A skin electrode reads the muscle signal for a prosthetic hand. This is its skin-side half; a lid closes it from behind.

Z = 0 is the face toward the skin, X the long axis, origin in the middle.

- It drops into a socket window made for 29 × 18 mm.
- Three metal contacts lie on the face at X −9.5, 0 and 9.5. Each has two 1.14 mm pins, at Y ±3.6; the one at +3.6 goes on to the board.
- The circuit board, 25 × 14 × 0.8 mm, must rest with its underside at Z 2.5 and is soldered to the pins at Y +3.6.
- The lid meets it at Z 6.3.
- At each end, on the X axis at that seam, a rubber stub with a neck 2.4 mm thick and 1.4 mm long is trapped between the halves.
- Sweat and skin contact all day.
- 2,000 a year.

Two thousand a year, with pin holes, stub seats and board rests in each, pay for an injection mould. ABS glues well to the contacts and the lid.

The outside is 29 × 18 mm at the seam, with 4 mm corners, and narrows toward the skin by 1.5°. That draft frees it from the mould and leads it into the window. The edge on the skin side is rounded by 1.4 mm.

Walls and floor are 1.3 mm thick, which leaves the stub's 1.4 mm neck 0.1 mm of play. Half-round seats of 2.4 mm at the seam hold the lower half of each neck, so the mould needs no slides.

Six holes of 1.4 mm take the contacts' pins. Two ribs, 1 mm wide and 12 mm long, rise to Z 2.5 halfway between the contacts and carry the board clear of the pins at Y −3.6. At that height the board has about 0.6 mm of room all round.

The part in CadQuery (millimetres):

```python
"""Electrode case."""

import cadquery as cq

LOOSE = 0.2
ROOT_FILLET = 0.4
DRAFT = 1.5
ELECTRODE_L = 29
ELECTRODE_W = 18
ELECTRODE_R = 4
ELECTRODE_EDGE = 1.4
ELECTRODE_WALL = 1.3
SEAM_Z = 6.3
CONTACT_PITCH = 9.5
CONTACT_PIN_D = 1.2
CONTACT_PIN_Y = 3.6
AMP_W = 14
AMP_Z = 2.5
STUB_NECK_D = 2.4

CONTACTS = [(k * CONTACT_PITCH, 0) for k in (-1, 0, 1)]


def electrode_half(wall=0):
    """The outside of the half from the seam down, or with a wall the room inside it."""
    outline = (
        cq.Sketch()
        .rect(ELECTRODE_L - 2 * wall, ELECTRODE_W - 2 * wall)
        .vertices()
        .fillet(ELECTRODE_R - wall)
    )
    return (
        cq.Workplane("XY", origin=(0, 0, SEAM_Z))
        .placeSketch(outline)
        .extrude(wall - SEAM_Z, taper=DRAFT)
        .faces("<Z")
        .edges()
        .fillet(max(ELECTRODE_EDGE - wall, 0.4))
    )


def electrode_shell():
    # seats of the stubs
    seats = (
        cq.Workplane("YZ", origin=(0, 0, SEAM_Z))
        .circle(STUB_NECK_D / 2)
        .extrude(ELECTRODE_L, both=True)
    )
    return electrode_half().cut(electrode_half(ELECTRODE_WALL)).cut(seats)


pin_holes = (
    cq.Workplane("XY")
    .pushPoints([(x, y + side * CONTACT_PIN_Y) for x, y in CONTACTS for side in (-1, 1)])
    .circle((CONTACT_PIN_D + LOOSE) / 2)
    .extrude(ELECTRODE_WALL)
)

# ribs under the board
ribs = (
    cq.Workplane("XY", origin=(0, 0, ELECTRODE_WALL))
    .pushPoints([(-CONTACT_PITCH / 2, 0), (CONTACT_PITCH / 2, 0)])
    .rect(1, AMP_W - 2)
    .extrude(AMP_Z - ELECTRODE_WALL)
)

# The edges where the ribs stand on their floor.
rib_roots = cq.selectors.BoxSelector(
    (-CONTACT_PITCH / 2 - 0.6, -AMP_W / 2 + 0.9, ELECTRODE_WALL - 0.1),
    (CONTACT_PITCH / 2 + 0.6, AMP_W / 2 - 0.9, ELECTRODE_WALL + 0.1),
    boundingbox=True,
)

case = (
    electrode_shell()
    .cut(pin_holes)
    .union(ribs)
    .edges("|X or |Y")
    .edges(rib_roots)
    .fillet(ROOT_FILLET)
)

result = case
```
